Design the post that holds down a coil spring, which presses the tail of a wheel rocker toward a robot's floor. Heights are from the top of the 6 mm base plate.

- The base plate has a 9 mm hole on the spring's axis and is open from below.
- The rocker's tail plate is 8 mm thick with its top at 46. The post passes through a 17 mm hole in it.
- The tail swings 2.5° each way about a pivot 282 mm away, so it moves about 12.3 mm. The post must end the upward swing.
- The spring stands on the tail plate: 34 mm outside diameter, 4 mm wire, 104 mm free and 74 mm fitted. It gives 320 N fitted and 450 N at full rise.
- A fitter must be able to load the spring without a press.
- 400 a year, indoor use.

One turned piece guides the spring, loads it and stops the rocker. Free-cutting steel suits the several diameters and the deep thread; zinc protects it.

A 37 mm head at height 120 covers the 34 mm spring and sets its fitted length: 120 − 46 = 74 mm. Below it a 24 mm guide runs inside the 26 mm coil. The 14 mm stem leaves 1.5 mm all round in the tail plate's hole, for its tilt.

The step between guide and stem is the stop. It lies at 58.8, 12.8 mm above the plate. The plate meets the step's far edge, 294 mm from the pivot, where 2.5° is also 12.8 mm.

The M8 thread in the foot is 36 mm deep so that the fixing screw can load the spring. An M8 × 40 stands 34 mm above the base. It must be threaded to its head: the common part-threaded one has 28 mm of thread, and its plain shank would hold the foot up to 6 mm off the base. With the spring free the foot is 30 mm up, so 4 mm of thread already engages, and the screw draws the post down.

The model, in FreeCAD:

```python
"""Spring post. Its head holds the spring down, and its shoulder ends the wheel's rise. Its screw draws it down on to the base, and so loads the spring."""

import math
import FreeCAD as App
import Part
from FreeCAD import Vector

PITCH = {3: 0.5, 4: 0.7, 5: 0.8, 6: 1, 8: 1.25, 10: 1.5}
LEAD_IN = 0.5
BASE_Z, BASE_T = 32, 6
SILL_Z = BASE_Z + BASE_T
WHEEL_D = 160
AXLE_Z = WHEEL_D / 2
SPRING_L = 74
SEAT_T = 8
SPRING_Z = AXLE_Z + SEAT_T / 2
STEM_D, STEM_L, SPRING_GUIDE, SPRING_HEAD = 14, 58.8, 24, (37, 5)  # the spring's post


def lathe(*corners):
    """Half section about z from corners (diameter, z) or (diameter, z, chamfer)."""
    spots, outline = [Vector(c[0] / 2, 0, c[1]) for c in corners], []
    for k, corner in enumerate(corners):
        if len(corner) == 2:
            outline.append(spots[k])
        else:
            outline += [spots[k] + (spots[j % len(spots)] - spots[k]).normalize() * corner[2] for j in (k - 1, k + 1)]
    return Part.Face(Part.makePolygon(outline + outline[:1]))


def tapped(d, z, depth):
    """Corners of a blind tapped hole in the end at z, from its point to its mouth; depth is negative from the top."""
    way, core = math.copysign(1, depth), round(d - PITCH[d] + 0.01, 1)
    floor = z + depth + way * 2.5 * PITCH[d]
    return [(0, floor + way * 0.3 * core), (core, floor), (core, z + depth), (d, z + depth), (d, z)]


under, (head, high) = SPRING_Z + SPRING_L - SILL_Z, SPRING_HEAD
section = lathe(*tapped(8, 0, 36), (STEM_D, 0, LEAD_IN), (STEM_D, STEM_L), (SPRING_GUIDE, STEM_L, LEAD_IN), (SPRING_GUIDE, under), (head, under), (head, under + high, LEAD_IN), (0, under + high))
post = section.revolve(Vector(0, 0, 0), Vector(0, 0, 1), 360)

result = post
Part.show(result)
```
